The lid of this pressure cooker needs a ring that seals it to the pan at anything from first steam to 103 kPa, at 121 °C and in contact with food.

Radii are from the cooker's axis. The pan's flange and the lid's shoulder are parallel faces, 8.5 mm apart. The flange is flat from 109.3 mm out to 114 mm, and to 119 mm at six lugs. The shoulder is flat from 110.5 mm to 117.5 mm, then turns down through a 2.5 mm inside corner into a skirt of 120 mm inside radius. Lugs below the flange reach in to 115.3 mm; the ring must be sprung past them by hand, for washing, and must stay in the lid when it is lifted off.

The lid turns 30° on the ring each time it is shut. We need 100,000 a year, and a cook may put the ring back either way up.

Silicone suits steam, food and daily stretching, and compression moulding suits a plain ring with a groove inside it.

The section has two lips that open inward. Steam enters between them and presses each lip harder on its face, so the first squeeze only has to make the initial seal. Free, the lips stand 10.5 mm apart over their outsides; fitted, they close to 8.5 mm, a squeeze of 19%. They are 2 mm thick at the tip and reach in to 110.5 mm radius, where both faces are flat.

The back is 7.5 mm high, so it lies loose by 0.5 mm on each side and only the lips bear on flange and shoulder when the lid turns. It fills the skirt to 120 mm radius, behind the lugs, which keeps the ring in the lid. Its corners are rounded 2.5 mm to match the lid. A solid heel, 4 mm deep, joins the lips.

Top and bottom are alike, so either way up is right.

CAD program (CadQuery, mm):

```python
"""Gasket. Drawn free, z from its middle: the two lips open inward and are pressed together by flange and shoulder."""

import cadquery as cq

PAN_H = 182.5
SHOULDER_Z = 193.5
SKIRT_R = 122.5
SKIRT_BEND = 5
LID_T = 2.5
GASKET_LIP_R, GASKET_HEEL, GASKET_LIP, GASKET_SQUEEZE = 110.5, 4, 2, 1


def turned(outline):
    """A solid of revolution about z from (r, z) corners; a third number rounds its corner."""
    corners = [p[:2] for p in outline]
    section = cq.Sketch().polygon(corners + corners[:1])
    for r, z, radius in (p for p in outline if len(p) == 3):
        section = section.reset().vertices(cq.selectors.NearestToPointSelector((r, z, 0))).fillet(radius)
    return cq.Workplane("XZ").placeSketch(section.reset()).revolve(360, (0, 0, 0), (0, 1, 0))


gap, back = (SHOULDER_Z - LID_T - PAN_H) / 2, SKIRT_R - LID_T
tip, root = gap + GASKET_SQUEEZE, back - GASKET_HEEL
lip = [(back, gap - 0.5, SKIRT_BEND - LID_T), (root - 1, gap - 0.5), (GASKET_LIP_R + 1, tip), (GASKET_LIP_R, tip, 0.4),
       (GASKET_LIP_R, tip - GASKET_LIP, 0.8), (root, 1, 0.8)]

result = turned(lip + [(r, -z, *rest) for r, z, *rest in reversed(lip)])
```
